Two links make a grapple's shells close together, and each link eye needs a replaceable bearing. The eye is 25 mm thick with a 46 mm bore; the hardened pin through it measures 39.92 mm. The eye swings about 60° at each closing, slowly, under up to 80 kN. At one end of each link, grease arrives through a 4 mm way that opens into the eye's bore at half its thickness; at the other end it comes through a cross hole in the pin, at the same height. Concrete dust is everywhere, and greasing is irregular. With four in a grapple, 1,200 are needed each year.

Slow swinging, high pressure and grit rule out a soft liner. I turn the bush from 16MnCr5, case-harden it and grind it. The hard skin resists grit, while the core stays tough enough for pressing in.

It is as long as the eye is thick, 25 mm. Less the groove and lead-ins, about 20 mm bears on the pin, so 80 kN makes 99 MPa. That is high, and it relies on hardened faces and grease.

The outside is 46.05 mm, an interference of 0.05 mm, with a 1.5 mm long taper at one end to start it straight. Pressing shrinks the bore, so it is ground to 40.04 mm beforehand.

Grease grooves 3.15 mm wide run round both outside and inside, joined by a 4 mm hole. The fitter therefore needn't line the hole up with the link's grease way. Each groove is 0.5 mm deep, which leaves 2 mm of the 3 mm wall.

The part in CadQuery (millimetres):

```python
"""Short bush."""

import cadquery as cq

LEAD = 0.8  # lead-in chamfer of bores and shaft ends
PIN_D = 40
GREASE_D = 4
BUSH_D = 46
BUSH_PRESS = 0.05
BUSH_GROOVE = 3.15
BUSH_GROOVE_DEEP = 0.5
BUSH_BORE = PIN_D + 0.04  # as ground; pressing the bush in takes up the extra
LINK_T = 25


def section(*points):
    """Half the section of a turned piece, from (diameter, z) points."""
    return cq.Workplane("XZ").polyline([(d / 2, z) for d, z in points]).close()


def bore_line(d, length):
    return [(d + 2 * LEAD, 0), (d, LEAD), (d, length - LEAD), (d + 2 * LEAD, length)]


length = LINK_T
d, middle = BUSH_D + BUSH_PRESS, (length - BUSH_GROOVE) / 2
outside = [(d - 1, 0), (d, 1.5), (d, length - 0.5), (d - 1, length)]

# The grooves in which grease runs round outside and inside the bush
outer_groove = (
    cq.Workplane("XY", origin=(0, 0, middle))
    .circle(BUSH_D)
    .circle(BUSH_D / 2 - BUSH_GROOVE_DEEP)
    .extrude(BUSH_GROOVE)
)
inner_groove = (
    cq.Workplane("XY", origin=(0, 0, middle))
    .circle(PIN_D / 2 + BUSH_GROOVE_DEEP)
    .extrude(BUSH_GROOVE)
)
grease_hole = (
    cq.Workplane("YZ", origin=(d / 2, 0, length / 2))
    .circle(GREASE_D / 2)
    .extrude(-BUSH_D / 2)
)

result = (
    section(*outside, *bore_line(BUSH_BORE, length)[::-1])
    .revolve(360, (0, 0), (0, 1))
    .cut(inner_groove)
    .cut(outer_groove)
    .cut(grease_hole)
)
```
